The electrics box at the back of a mower needs a removable roof that sheds rain and carries a radio aerial with a 16 mm thread. With the bulkhead's front face and the level top of the side walls as datum, the walls, 620 mm apart over their outsides, run level for 55 mm and then fall at about 35° to 37 mm down at 110 mm back, and the rear panel's outer face stands 112 mm back with its top edge 40 mm down. Ahead of the bulkhead, whose top edge is 0.5 mm up, the walls carry rails 33 mm wide and 1 mm up, which end 4 mm short of its face. M5 nuts wait in the walls at 32 mm back and 9 down and at 76 back and 27 down, in the bulkhead 7.5 mm down at the centre and 255 mm each side, and in the panel 51 mm down at the centre and 293 mm each side; 600 roofs are needed a year.

Rain must run off over the outside of every joint, so the cap laps over its neighbours on all four sides. Its rear lip hangs 26 mm down outside the panel and covers its top edge by 22 mm. The side flanges are 22 mm deep and the front lip 18 mm, each deep enough to take the screws. The lap has breaks, though: the side flanges leave 18 mm bare at the crease and 7 mm at the eave, and the front lip ends 34 mm short of each wall's outside, and the gaps of 2 to 3 mm under the sheet would let rain in there. A self-adhesive strip of closed-cell EPDM foam, 10 mm wide and 4 mm thick, closes them. It is stuck on after the powder coating, under the side and front edges, close against the flanges and the lip and running on across the breaks, and the edges below squeeze it by at least 1 mm. It can't close the slits beside the bulkhead, which stops 4 mm short of each wall over its top 62 mm; the bulkhead's designer is asked to fill them with foam.

It is one laser-cut sheet of 1.5 mm DC01, which folds cleanly, with the 35° crease across it. Below that crease the side flanges would run into each other by about 7 mm from each side, so each stops 9 mm short.

The screw holes are 5.5 mm, which allows 0.25 mm each way for folding errors, but none along the screws. So the side flanges stand 621 mm apart inside. At 620 mm, the walls' own width, the powder on them alone would make the cap about 0.15 mm too tight; the extra 1 mm takes up that and the folding errors, and the screws draw the flanges in. The aerial's 16.2 mm hole is in the slope, clear of the steel box below, and water doesn't stand round it. Powder coating protects the sheet.

CAD program (FreeCAD, mm):

```python
"""Cap. x = 0 is the middle, y = 290 the bulkhead's front face and z = 519 the walls' level top; y runs to the rear and z up."""

import math

import FreeCAD as App
import Part
from FreeCAD import Vector

M5_CLEAR = 5.5
HALF = 310  # over the side walls
SKIN_T = 1.5
PANEL_T = 2
TOP = 520  # of the walls' rails ahead of the bulkhead
RAIL_LIP_W = 33
BULKHEAD_Y, CAP_END, REAR_Y, BOX_Z = 290, 346, 400, 298
CAP_SLOPE = 35
CAP_LIP = 18
CAP_REAR_LIP = 26
CAP_Z, CAP_REAR = TOP + 3, REAR_Y + PANEL_T + SKIN_T  # the cap laps over the rear panel, so that rain runs off
CAP_EAVE = CAP_Z - (CAP_REAR - CAP_END) * math.tan(math.radians(CAP_SLOPE))
CAP_SCREWS = ((322, CAP_Z - 13), (366, CAP_Z - 31))
LIP_SCREWS = [(x, CAP_Z - 11.5) for x in (-255, 0, 255)]
PANEL_SCREWS = [(x, z) for z in (BOX_Z + 18, round(CAP_EAVE) - 15) for x in (-293, 0, 293)]
SOCKET_HOLE = 16.2
AERIAL_X, AERIAL_DOWN = 221, 21
CAP_SIDE = 22
CAP_IN = HALF + 0.5  # inside of the side flanges, with room for powder and folding errors
CAP_RELIEF = 9
CAP_SLOPE_SIDE = 54

SLOPE_START = Vector(0, CAP_END, CAP_Z)
SLOPE_NORMAL = Vector(0, math.sin(math.radians(CAP_SLOPE)), math.cos(math.radians(CAP_SLOPE)))
SLOPE_DOWN = Vector(0, math.cos(math.radians(CAP_SLOPE)), -math.sin(math.radians(CAP_SLOPE)))


def rounded(points):
    """A polygon's face; each point comes with the radius of its corner."""
    corners = []
    for (before, _), (p, r), (after, _) in zip([points[-1], *points], points, [*points[1:], points[0]]):
        if not r:
            corners.append((p,))
            continue
        a, b = (before - p).normalize(), (after - p).normalize()
        half = a.getAngle(b) / 2
        middle = p + (a + b).normalize() * (r / math.sin(half) - r)
        corners.append((p + a * (r / math.tan(half)), middle, p + b * (r / math.tan(half))))
    edges = []
    for corner, following in zip(corners, [*corners[1:], corners[0]]):
        if len(corner) == 3:
            edges.append(Part.Arc(*corner).toShape())
        if (corner[-1] - following[0]).Length > 1e-6:
            edges.append(Part.makeLine(corner[-1], following[0]))
    return Part.Face(Part.Wire(edges))


def shifted(points, by, normal):
    """The line through points, moved to its left as seen with normal toward the viewer."""
    lefts = [normal.cross(b - a).normalize() for a, b in zip(points, points[1:])]
    pairs = zip([lefts[0], *lefts], [*lefts, lefts[-1]])
    return [q + (a + b) * (by / (1 + a.dot(b))) for q, (a, b) in zip(points, pairs)]


def folded(points, t, normal):
    """The section of a sheet bent to the left, that lies to the left of points; the inner radius is one thickness."""
    bends = len(points) - 2
    near, far = [0, *[2 * t] * bends, 0], [0, *[t] * bends, 0]
    return rounded(list(zip(points, near)) + list(zip(shifted(points, t, normal), far))[::-1])


front, half = BULKHEAD_Y - SKIN_T, CAP_IN - SKIN_T
ends = [(CAP_IN + SKIN_T, -CAP_SIDE), (CAP_IN + SKIN_T, 0), (-CAP_IN - SKIN_T, 0), (-CAP_IN - SKIN_T, -CAP_SIDE)]

profile = [(CAP_REAR, CAP_EAVE - CAP_REAR_LIP), (CAP_REAR, CAP_EAVE), (CAP_END, CAP_Z), (front, CAP_Z)]
sheet = folded([Vector(-half, y, z) for y, z in profile], SKIN_T, Vector(1, 0, 0)).extrude(Vector(2 * half, 0, 0))

level = folded([Vector(x, front, CAP_Z + z) for x, z in ends], SKIN_T, Vector(0, -1, 0))
level = level.extrude(Vector(0, CAP_END - CAP_RELIEF - front, 0))

across = SLOPE_START + SLOPE_DOWN * CAP_RELIEF
slope = folded([across + Vector(x, 0, 0) + SLOPE_NORMAL * z for x, z in ends], SKIN_T, SLOPE_DOWN * -1)
slope = slope.extrude(SLOPE_DOWN * CAP_SLOPE_SIDE)

cap = sheet.fuse(level).fuse(slope).removeSplitter()

lip = HALF - RAIL_LIP_W - 1
# with a relief at each end of the front lip
cap = cap.cut(Part.makeBox(2 * lip + 4, 10, 10, Vector(-lip - 2, front - 5, CAP_Z - 5)))

profile = [(front + 10, CAP_Z), (front, CAP_Z), (front, CAP_Z - CAP_LIP)]
front_lip = folded([Vector(-lip, y, z) for y, z in profile], SKIN_T, Vector(1, 0, 0)).extrude(Vector(2 * lip, 0, 0))
corners = [
    e for e in front_lip.Edges
    if abs(e.CenterOfMass.z - CAP_Z + CAP_LIP) < 0.01 and abs(abs(e.CenterOfMass.x) - lip) < 0.01
]
front_lip = front_lip.makeFillet(4, corners)
cap = cap.fuse(front_lip).removeSplitter()

holes = [
    Part.makeCylinder(M5_CLEAR / 2, 2 * (HALF + 5), Vector(-HALF - 5, y, z), Vector(1, 0, 0))
    for y, z in CAP_SCREWS
]
for y, spots in ((BULKHEAD_Y, LIP_SCREWS), (CAP_REAR, PANEL_SCREWS[3:])):
    for x, z in spots:
        holes.append(Part.makeCylinder(M5_CLEAR / 2, SKIN_T, Vector(x, y, z), Vector(0, -1, 0)))
aerial = SLOPE_START + Vector(AERIAL_X, 0, 0) + SLOPE_DOWN * AERIAL_DOWN
holes.append(Part.makeCylinder(SOCKET_HOLE / 2, 6, aerial - SLOPE_NORMAL * 3, SLOPE_NORMAL))
for hole in holes:
    cap = cap.cut(hole)

# After coating, a foam strip 10 x 4 is stuck under the side and front edges, across the breaks in the flanges and the lip
result = cap
Part.show(result)
```
